- The part keeps the front neck of a breathing bag from climbing out of its frame while two paddles squeeze it, and keeps the frame's side walls from dropping out of their hooks.
- Datum: frame centre line y = 0, table z = 0.
- It lies flat against the inside of an end plate that has two 6.6 mm holes at y ±59, z 231.
- The neck is 39 mm across and widens to a 45 mm cone here; its axis is near z 204, and it must lie loose.
- Side walls: inner faces at y ±68.5, 4 mm thick, tops at z 240. Each has a slot, open from above, that leads under a tooth; the space under the tooth runs from z 228.85 to 234.15 and is 4.3 mm wide.
- The paddles lift the bag with up to about 20 N, shared by two necks.
- It comes off with hand tools when the bag is changed.
- One for each machine, 100 machines a year.

About 10 N of lift is little, so the shape is ruled by what it must reach. It is laser-cut from 4 mm acrylic, which fits the wall's 4.3 mm slots.

A bar from z 222 to 245 spans the frame and arches over the neck. The arch has a 30 mm radius about z 210 and a band 10 mm wide. That leaves about 14 mm over the cone, so the bag lies loose but its wider body cannot pass.

Each end has two lugs. The lower one, 5 mm high, slides under the wall's tooth and carries it, so the wall cannot sink out of its hooks. The upper one lies over the wall's top with 0.15 mm of play.

Two 6.6 mm holes match the end plate's and take M6 bolts, which also stop the plate from sliding back out of the slots. The arch's corners have 3 mm radii. Those at the lugs' roots are sharp, as a radius of more than 0.5 mm there would foul the walls.

The part in build123d (millimetres):

```python
"""Small neck plate."""

from build123d import *

SHEET = 4  # set to the sheet as measured; the side walls' slots are cut 0.3 wider
PLAY = 0.15  # on each side of a tab in its slot
WIDTH = 145
HEIGHT = 240
SIDE_Y = WIDTH / 2 - SHEET  # inner face of a side plate
PLATE_Y = SIDE_Y - PLAY  # half width of all that stands between the side plates
NECK_BOLT_Y, NECK_BOLT_Z, NECK_BOTTOM, NECK_TOP, NECK_BAND = 59, 231, 222, 245, 10
NECK_ARCH_Z = 210
SMALL_ARCH_R = 30
LUG_Z, LUG_H = 229, 5  # a neck plate's lower lugs go under a tooth of each side plate and keep it hooked
M6_CLEAR = 6.6


def outline(*corners):
    """A polygon; a corner with a third number is rounded by that radius."""
    with BuildSketch() as sketch:
        with BuildLine():
            Polyline(*[c[:2] for c in corners], close=True)
        make_face()
        for x, y, r in (c for c in corners if len(c) == 3):
            fillet(sketch.vertices().sort_by_distance((x, y, 0))[0], r)
    return sketch.sketch


def symmetric(*corners):
    """The outline whose right half is given."""
    return outline(*corners, *[(-c[0], *c[1:]) for c in reversed(corners)])


def neck_plate(arch_r):
    """A bar that arches over the bag's neck; its lugs grip the side plates. The origin is the arch's centre, at z 210 in the frame; x runs across the frame and y up."""
    bottom, lug, top = NECK_BOTTOM - NECK_ARCH_Z, HEIGHT + PLAY - NECK_ARCH_Z, NECK_TOP - NECK_ARCH_Z
    with BuildSketch() as sketch:
        Circle(arch_r + NECK_BAND)
        split(bisect_by=Plane.ZX.offset(bottom))
        add(symmetric((PLATE_Y, bottom, 2), (PLATE_Y, lug), (WIDTH / 2, lug), (WIDTH / 2, top, 2)))
        with Locations((0, LUG_Z + LUG_H / 2 - NECK_ARCH_Z)):
            Rectangle(WIDTH, LUG_H)
        Circle(arch_r, mode=Mode.SUBTRACT)
        inner = [v for v in sketch.vertices() if abs(v.X) < arch_r + NECK_BAND and min(abs(v.Y - bottom), abs(v.Y - top)) < PLAY]
        fillet(inner, 3)
        with Locations((NECK_BOLT_Y, NECK_BOLT_Z - NECK_ARCH_Z), (-NECK_BOLT_Y, NECK_BOLT_Z - NECK_ARCH_Z)):
            Circle(M6_CLEAR / 2, mode=Mode.SUBTRACT)
    return sketch.sketch


with BuildPart() as part:
    extrude(neck_plate(SMALL_ARCH_R), amount=SHEET, dir=(0, 0, 1))

result = part.part
```
